This is the frame of a humanoid's foot, between the ankle and a bonded rubber sole.

Datum: the ankle's roll axis, along x (forward), with z up.

- Ground at z = -35; the sole is 6 mm thick. A plastic shoe, 206 × 76 mm outside, covers all. Two 2.9 mm tapping screws hold it from below, through the frame at x = 82, y = ±12.
- Ankle cross: 22 mm long over its bushes, centred at x = 0, on an 8 mm shoulder screw with an M6 thread.
- Two push rods: ball centres at x = 23, y = ±17, z = 13.5. The balls have 6 mm bores and inner seats 5.5 mm from their centres. Up to 1.9 kN each.
- Roll range ±15°; stop it at 17° against the shin's lugs. Their outer lower edges lie at y = ±18.8, z = 7.5.
- Ground force 430 N, as far as 115 mm ahead of the axis.
- 8,000 a year.

Fork, rod post, stops and ribs on one plate make a shape for investment casting. A356 keeps the leg's end light.

The plate is 4 mm thick. Alone it would see 430 N × 75 mm / 179 mm³ = 180 MPa at 40 mm ahead, close to yield. Two side ribs 11 mm high and a central one stiffen it. The worst place is then about 80 mm ahead, where the ribs run low: 430 × 35 / 220 = 68 MPa.

The fork's gap is milled to 22.1 mm. The screw's shoulder passes one lug and ends in a 4.5 mm socket in the other, so the thread bears no shear. That thread runs on into the rod post behind the lug. The post is faced to 23 mm, and one 6 mm screw can pass both balls and the post.

At 17° the shin's edge comes down to z = 7.5 cos 17° - 18.8 sin 17° = 1.7, so two stop posts end there.

The part in build123d (millimetres):

```python
"""Foot."""

import math
from collections import namedtuple
from functools import cache
from build123d import *

X, Y, Z = Vector(1, 0, 0), Vector(0, 1, 0), Vector(0, 0, 1)
ORIGIN = Vector(0, 0, 0)
SOLE_DROP = 35
COVER_WALL = 2
CHAMFER, FORK_LEAD = 0.5, 0.8  # at the mouths of close holes and of forks
STOCK = 0.4
Thread = namedtuple("Thread", "pitch clear head high key")
THREADS = {2: Thread(0.4, 2.4, 3.8, 2, 1.5), 2.5: Thread(0.45, 2.9, 4.5, 2.5, 2), 3: Thread(0.5, 3.4, 5.5, 3, 2.5), 4: Thread(0.7, 4.5, 7, 4, 3),
           5: Thread(0.8, 5.5, 8.5, 5, 4), 6: Thread(1, 6.6, 10, 6, 5), 8: Thread(1.25, 9, 13, 8, 6), 2.9: Thread(1.3, 3.4, 5.5, 2.4, 2)}
TAPPING = 2.9
Screws = namedtuple("Screws", "d length spots way grip")
Bore = namedtuple("Bore", "kind at way d depth along turn", defaults=[ORIGIN, 0])


def polar(radius, angle):
    return radius * math.cos(math.radians(angle)), radius * math.sin(math.radians(angle))


def both_sides(half):
    """A symmetric outline from its right half."""
    return [*half, *((-p[0], *p[1:]) for p in reversed(half) if p[0])]


def oblong(u0, u1, v0, v1, radius=0):
    return [(u0, v0, radius), (u1, v0, radius), (u1, v1, radius), (u0, v1, radius)]


Shoulder = namedtuple("Shoulder", "d thread run head high key")
AXLE_SCREW, BALL_SCREW = Shoulder(8, 6, 11, 13, 5.5, 4), Shoulder(6, 5, 9.5, 10, 4.5, 3)
RodEnd = namedtuple("RodEnd", "name ball eye length neck short seat throat")
ROD_END = RodEnd("Rod end", 12.7, 16, 20, 5.5, 4.5, 12, 9.2)
FOOT_BALL, FOOT_POST = Vector(23, 17, 13.5), 14
ROLL_STOP = 1.7  # top of the posts on the foot that meet the shin's fork at 17 degrees of roll
FOOT_RIB = (19, 22)
PIN = AXLE_SCREW.d
PIN_THREAD = AXLE_SCREW.thread
PIN_SOCKET = 4.5
BUSH_FLANGE = 1
THRUST_FACE = 20
CROSS_LENGTH, CROSS_BOSS, CROSS_PLAY = 20, 16, 0.1
FORK_GAP, FORK_WIDTH = CROSS_LENGTH + 2 * BUSH_FLANGE + CROSS_PLAY, 37.6
SOLE_THICK, FOOT_PLATE = 6, 4
FOOT_Z = SOLE_THICK - SOLE_DROP
SHOE_ROWS = [(FOOT_Z, -66, 140, -38, 38, 3.3, 70), (-17, -65, 132, -37, 37, 3.2, 66), (-7, -63, 112, -35.5, 35.5, 3.1, 52), (3, -61, 76, -33.5, 33.5, 3.1, 30),
             (12, -58, 56, -31.5, 31.5, 3.2, 16), (23, -52, 47, -28, 28, 3.2, 8)]
SHOE_SCREWS = Screws(TAPPING, 13, [Vector(82, side * 12, FOOT_Z) for side in (1, -1)], Z, FOOT_PLATE)


def spot(axis, along, u, v):
    """A point from its place along an axis and the two other coordinates, in the order x, y, z."""
    return Vector({"x": (along, u, v), "y": (u, along, v), "z": (u, v, along)}[axis])


def rod(at, way, d, length, taper=0):
    """A cylinder from a point along a direction; with taper, a cone that widens by that angle."""
    plane = Plane(at, z_dir=way)
    if taper:
        return Solid.make_cone(d / 2, d / 2 + length * math.tan(math.radians(taper)), length, plane)
    return Solid.make_cylinder(d / 2, length, plane)


def disc(axis, start, end, d, u=0, v=0):
    return rod(spot(axis, min(start, end), u, v), spot(axis, 1, 0, 0), d, abs(end - start))


def outline(axis, along, corners):
    """A closed wire through corners (u, v) or (u, v, radius)."""
    points, edges, ends = [spot(axis, along, *c[:2]) for c in corners], [], []
    for k, (corner, p) in enumerate(zip(corners, points)):
        if len(corner) < 3 or not corner[2]:
            ends.append((p, None, p))
            continue
        back, on = (points[k - 1] - p).normalized(), (points[(k + 1) % len(points)] - p).normalized()
        half = math.radians(back.get_angle(on)) / 2
        leg = corner[2] / math.tan(half)
        ends.append((p + back * leg, p + (back + on).normalized() * corner[2] * (1 / math.sin(half) - 1), p + on * leg))
    for (first, middle, last), following in zip(ends, ends[1:] + ends[:1]):
        if middle is not None:
            edges.append(Edge.make_three_point_arc(first, middle, last))
        if (following[0] - last).length > 1e-6:
            edges.append(Edge.make_line(last, following[0]))
    return Wire(edges)


def prism(axis, start, end, corners):
    return Solid.extrude(Face(outline(axis, start, corners)), spot(axis, end - start, 0, 0))


def slab(axis, start, end, *sides):
    return prism(axis, start, end, oblong(*sides))


def smooth(points):
    return Wire([Edge.make_bspline(points, list(range(len(points) + 1)), 3, periodic=True)])


def section(axis, along, u0, u1, v0, v1, full, widest):
    """A rounded section, u0 to u1 by v0 to v1, widest at u = widest. full: 2 is an ellipse, 6 nearly square."""
    swell, points = 3 / (2 + math.cos(math.pi / 8) ** (2 / full)), []
    for k in range(2, 18):
        c, s = (math.copysign(abs(round(w, 9)) ** (2 / full), w) * swell for w in polar(1, 22.5 * k))
        points.append(spot(axis, along, widest + c * (u1 - widest if c > 0 else widest - u0), (v0 + v1) / 2 + s * (v1 - v0) / 2))
    return smooth(points)


def turned(profile):
    """A body of revolution about Z from (diameter, z) points."""
    with BuildPart() as part:
        with BuildSketch(Plane.XZ):
            add(Face(outline("z", 0, [(d / 2, z) for d, z in profile])))
        revolve(axis=Axis.Z)
    return part.part


def cut(*tools):
    add(list(tools), mode=Mode.SUBTRACT, clean=False)


def clearance_holes(*sets):
    return [Bore("drill", p, s.way, THREADS[s.d].clear, s.grip + 0.1) for s in sets for p in s.spots]


def thrust_face(face, outward):
    return Bore("pocket", face + outward * 2 * STOCK, -outward, THRUST_FACE, 2 * STOCK)


def led_in(hole, stock=0):
    """A hole with a chamfer on its mouth. stock: how far before the finished face the hole starts."""
    return [hole, Bore("chamfer", hole.at + hole.way * stock, hole.way, hole.d, CHAMFER)]


def fork_mouth(end, axis, outward, gap):
    """The lead-in that is cast on the ends of both lugs of a fork."""
    half = gap / 2 + FORK_LEAD
    return Plane(end, x_dir=axis, z_dir=outward) * prism("y", -12, 12, both_sides([(half - 2, -2), (half + 1, 1)]))


def drilled_depth(hole):
    return hole.depth + 2 * THREADS[hole.d].pitch if hole.kind == "tap" else hole.depth


def hole_tool(hole):
    if hole.kind == "saddle":
        return rod(hole.at - hole.along / 2, hole.along, hole.d, hole.along.length)
    if hole.kind == "gap":
        return Plane(hole.at, x_dir=hole.along, z_dir=hole.way) * slab("z", 0, hole.depth, -hole.along.length / 2, hole.along.length / 2, -hole.d / 2, hole.d / 2)
    if hole.kind == "arc":
        with BuildPart(mode=Mode.PRIVATE) as groove:
            with BuildSketch(Plane(hole.at, x_dir=hole.along, z_dir=hole.way)):
                SlotArc(Edge.make_circle(hole.along.length, start_angle=0, end_angle=hole.turn), hole.d)
            extrude(amount=hole.depth)
        return groove.part
    if hole.kind == "blind":
        return Plane(hole.at, z_dir=hole.way).location * turned([(0, 0), (hole.d, 0), (hole.d, hole.depth), (0, hole.depth + 0.3 * hole.d)])
    if hole.kind == "socket":
        drill, deep = round(hole.d - 0.3, 1), hole.depth + 1.2
        return Plane(hole.at, z_dir=hole.way).location * turned([(0, 0), (hole.d, 0), (hole.d, hole.depth), (drill, hole.depth), (drill, deep), (0, deep + 0.18 * drill)])
    if hole.kind == "chamfer":
        return rod(hole.at + hole.way * (hole.depth + 0.2), -hole.way, hole.d - 0.4, hole.depth + 0.2, 45)
    if hole.kind == "square":
        return Pos(hole.at) * disc("z", 0, hole.way.Z * hole.depth, 1.5 * hole.d).cut(slab("z", -hole.depth, hole.depth, *(-hole.d / 2, hole.d / 2) * 2))
    if hole.kind != "tap":
        return rod(hole.at, hole.way, hole.d, hole.depth)
    core, deep = hole.d - THREADS[hole.d].pitch, drilled_depth(hole)
    return Plane(hole.at, z_dir=hole.way).location * turned([(0, 0), (hole.d, 0), (hole.d, hole.depth), (core, hole.depth), (core, deep), (0, deep + 0.18 * core)])


def far_lug_holes(centre, way, depth):
    """A shoulder screw passes the near lug; its shoulder ends in a socket of the far one, with the thread behind it."""
    face = centre + way * (FORK_GAP / 2)
    return [Bore("bore", face - way, way, PIN, 1 + PIN_SOCKET), Bore("tap", face + way * PIN_SOCKET, way, PIN_THREAD, depth)]


def footprint(z0, z1, less, draft=0):
    _, x0, x1, y0, y1, full, widest = SHOE_ROWS[0]
    return Solid.make_loft([section("z", z, x0 + d, x1 - d, y0 + d, y1 - d, full, widest) for z, d in ((z0, less + draft), (z1, less))])


@cache
def foot_casting():
    """A ribbed plate with the roll fork, its two stops, and the post that the two rods pull on."""
    top, near, far, ball = FOOT_Z + FOOT_PLATE, FORK_GAP / 2 - STOCK, FORK_WIDTH / 2, FOOT_BALL
    lug, post, r = CROSS_BOSS / 2, ball.Y - ROD_END.neck + STOCK, FOOT_POST / 2
    with BuildPart() as foot:
        add(footprint(FOOT_Z, top, COVER_WALL + 2.5) & slab("z", FOOT_Z, top, -70, 124, -40, 40, 36))
        cut(slab("z", top - 1.5, top, -70, -40, -16, 16))  # room for the boring head
        add([prism("x", side * near, side * far, [(-lug, top), (lug, top), (lug, lug, lug - 0.1), (-lug, lug, lug - 0.1)]) for side in (1, -1)])
        cut(fork_mouth(Z * lug, X, Z, FORK_GAP))
        add(prism("y", -post, post, [(ball.X - r, top), (ball.X + r, top), (ball.X + r, ball.Z + r, r - 0.1), (ball.X - r, ball.Z + r, r - 0.1)]))
        add(mirrored_pair(prism("y", *FOOT_RIB, [(-48, top), (112, top), (40, top + 11), (-25, top + 11)])))
        add(mirrored_pair(prism("y", FOOT_RIB[0], FOOT_RIB[1] + 2, [(-9, top), (9, top), (5, ROLL_STOP), (-5, ROLL_STOP)])))
        add(prism("y", -2, 2, [(ball.X, top), (110, top), (ball.X + r, -4), (ball.X, -4)]))
        add([slab("x", side * (near + 2), side * (far - 2), -20, 20, top, top + 9) for side in (1, -1)])
    return foot.part


def foot_holes():
    """One shoulder screw passes both rods' balls and the post between them."""
    seat = FOOT_BALL - Y * ROD_END.neck
    return [*led_in(Bore("ream", X * (-FORK_WIDTH / 2), X, PIN, (FORK_WIDTH - FORK_GAP) / 2 + STOCK)), *far_lug_holes(ORIGIN, X, 13), *clearance_holes(SHOE_SCREWS),
            thrust_face(seat, Y), *led_in(Bore("ream", seat, -Y, BALL_SCREW.d, 2 * seat.Y + STOCK)), thrust_face(flipped(seat, -1), -Y),
            Bore("gap", Z * (CROSS_BOSS / 2), -Z, FORK_GAP, CROSS_BOSS, Y * CROSS_BOSS)]


def mirrored_pair(solid):
    return [solid, solid.mirror(Plane.XZ)]


def flipped(v, side):
    x, y, z = v
    return Vector(x, side * y, z)


blank = foot_casting()
holes = foot_holes()

with BuildPart() as part:
    add(blank, clean=False)
    cut(*(hole_tool(h) for h in holes))

result = part.part
```
